Nine free-turning rollers form the rim of a mecanum wheel. This part is the running surface of one roller.

- Wheel: 100 mm across. Roller axes stand at 45° to the wheel's axis and pass 40.5 mm from it at their middles, 40° apart.
- Together the rollers must roll as a true circle, each handing over to the next without a bump.
- Core: nylon, 46.6 mm long, 13 mm across in the middle and tapering straight to 11 mm at both ends. The tread must not creep or turn on it.
- Load: up to 75 N on a single roller.
- Hard indoor floors; it must grip and leave no marks.
- 14,400 a year.

The surface must grip and yield a little, and it must stay on a smooth core. TPU moulded directly over the nylon does this without a separate gluing step, and 14,400 a year pay for the mould.

The wheel's geometry sets the profile. At 40° spacing each roller must carry out to 22.5 mm from its middle, and the full 46.6 mm length gives 23.3 mm. To touch a 50 mm radius all the way, the roller is 19 mm across in the middle and 13 mm at the ends.

A single arc through these three points departs from the exact curve by only about 0.01 mm at quarter length, so the mould can be turned to a plain radius.

Over the tapered core this leaves 3 mm of TPU in the middle and 1 mm at the ends. The core's double taper also keeps the tread from sliding off endways.

CAD program (CadQuery, mm):

```python
"""Roller tread."""

import math
import cadquery as cq

WHEEL_R = 50
ROLLER_CIRCLE_R = 40.5
ROLLER_ANGLE = 45
ROLLER_L = 46.6
CORE_END_D = 11
CORE_MID_D = 13


def sin(angle):
    return math.sin(math.radians(angle))


def cos(angle):
    return math.cos(math.radians(angle))


def tan(angle):
    return math.tan(math.radians(angle))


def roller_profile():
    """(radius, z) along a roller whose nine copies make a true circle of the wheel's radius."""
    def point(turn):
        z = ROLLER_CIRCLE_R * cos(ROLLER_ANGLE) ** 2 / sin(ROLLER_ANGLE) * tan(turn) + WHEEL_R * sin(ROLLER_ANGLE) * sin(turn)
        return math.hypot(cos(ROLLER_ANGLE) * tan(turn), 1) * (WHEEL_R * cos(turn) - ROLLER_CIRCLE_R), z

    end = min((point(k / 100) for k in range(3000)), key=lambda p: abs(p[1] - ROLLER_L / 2))[0]
    return [(end, -ROLLER_L / 2), point(0), (end, ROLLER_L / 2)]


crown = roller_profile()
tread = (
    cq.Workplane("XZ")
    .moveTo(*crown[0])
    .threePointArc(crown[1], crown[2])
    .lineTo(CORE_END_D / 2, ROLLER_L / 2)
    .lineTo(CORE_MID_D / 2, 0)
    .lineTo(CORE_END_D / 2, -ROLLER_L / 2)
    .close()
    .revolve(360, (0, 0, 0), (0, 1, 0))
)

result = tread
```
